Between a mower's fixed floor and the motor cup of its height-adjustable cutter, this part keeps hosed water and wet grass out of the housing. With z counted down from the floor's underside, in mm, a ring clamps it to the floor at radii 56 to 61 in a gap of 1.6, and a guard clamps it to the cup's foot in a gap of 2, outside a boss of radius 26.3; that foot lies at 34.5 with the deck up, and sinks 50 further while it shifts 3.2 sideways. The cup's wall has a radius of 32.3 and ribs stand at radius 58, the deck weighs only 11 N and must sink by itself, and 60,000 are needed a year.

The deck is light, so the seal must open by bending and hardly by stretching.

- EPDM stands sun, ozone and water. The part is compression moulded and blown off its core, which lets the folds be deep.
- Four U-shaped folds run between radii 37 and 54.5. Their seven flanks of 17.5 mm add up to 122 mm, against the 84.5 mm between floor and cup at the lowest setting.
- The wall is 1 mm thick and joined by half rounds, for little force. How much of the 11 N it takes is to be tested.
- The inner folds stand 4 mm off the cup, more than its sideways shift. The outer ones stay inside the ribs.
- The upper flange is 2 mm thick and squeezed by 20%. The lower one is 2.4 mm thick and squeezed by 17%.

CAD program (CadQuery, mm):

```python
"""Bellows. Flat, thin flanks joined by half rounds: they bend open, and the rubber is hardly stretched.

Here z runs up from the lawn: the floor's underside lies at FLOOR_Z, and the cup's foot, with the deck up, at CUP_FOOT."""

import cadquery as cq

FLOOR_Z = 136
CUP_FOOT = 101.5
BELLOWS_R, BELLOWS_WALL, FOLDS, BELLOWS_FLANGES = (37, 54.5), 1, 4, ((56, 60.5), (27, 32.5))  # 182 mm of wall: an estimated 2 N of the deck's 11 N open it by the full travel, which is to be tested


def section(corners):
    """A sketch in the XZ plane, from square corners (x, z) or (x, z, radius) that run anticlockwise; the first is sharp."""
    points = [cq.Vector(c[0], c[1]) for c in corners]
    sketch = cq.Workplane("XZ").moveTo(points[0].x, points[0].y)
    for k in range(1, len(points)):
        p = points[k]
        if len(corners[k]) > 2:
            r = corners[k][2]
            start = p + (points[k - 1] - p).normalized() * r
            end = p + (points[(k + 1) % len(points)] - p).normalized() * r
            sketch = sketch.lineTo(start.x, start.y).tangentArcPoint((end.x, end.y), relative=False)
        else:
            sketch = sketch.lineTo(p.x, p.y)
    return sketch.close()


def bellows_face(out):
    """Corners (r, z, radius) of the bellows' folds, from the tub's floor down, that far from the middle of the wall toward the wet side."""
    top, foot, corners = FLOOR_Z - 1 - BELLOWS_WALL / 2, CUP_FOOT - BELLOWS_WALL / 2, []
    pitch = (top - foot) / (2 * FOLDS)
    for k in range(2 * FOLDS):
        r, grow = BELLOWS_R[k % 2] + out, out if k % 2 else -out
        corners += [(r, top - k * pitch + grow, pitch / 2 + grow - 0.1), (r, top - (k + 1) * pitch - grow, pitch / 2 + grow - 0.1)]
    return corners


(top_in, top_out), (foot_in, foot_out) = BELLOWS_FLANGES
bellows = section([(top_out, FLOOR_Z), (top_in, FLOOR_Z), (top_in, FLOOR_Z - 1), *bellows_face(-BELLOWS_WALL / 2), (foot_in, CUP_FOOT), (foot_in, CUP_FOOT - 2.4), (foot_out, CUP_FOOT - 2.4),
                   (foot_out, CUP_FOOT - BELLOWS_WALL), *bellows_face(BELLOWS_WALL / 2)[::-1], (top_out, FLOOR_Z - 1 - BELLOWS_WALL)]).revolve(360, (0, 0, 0), (0, 1, 0))

result = bellows
```
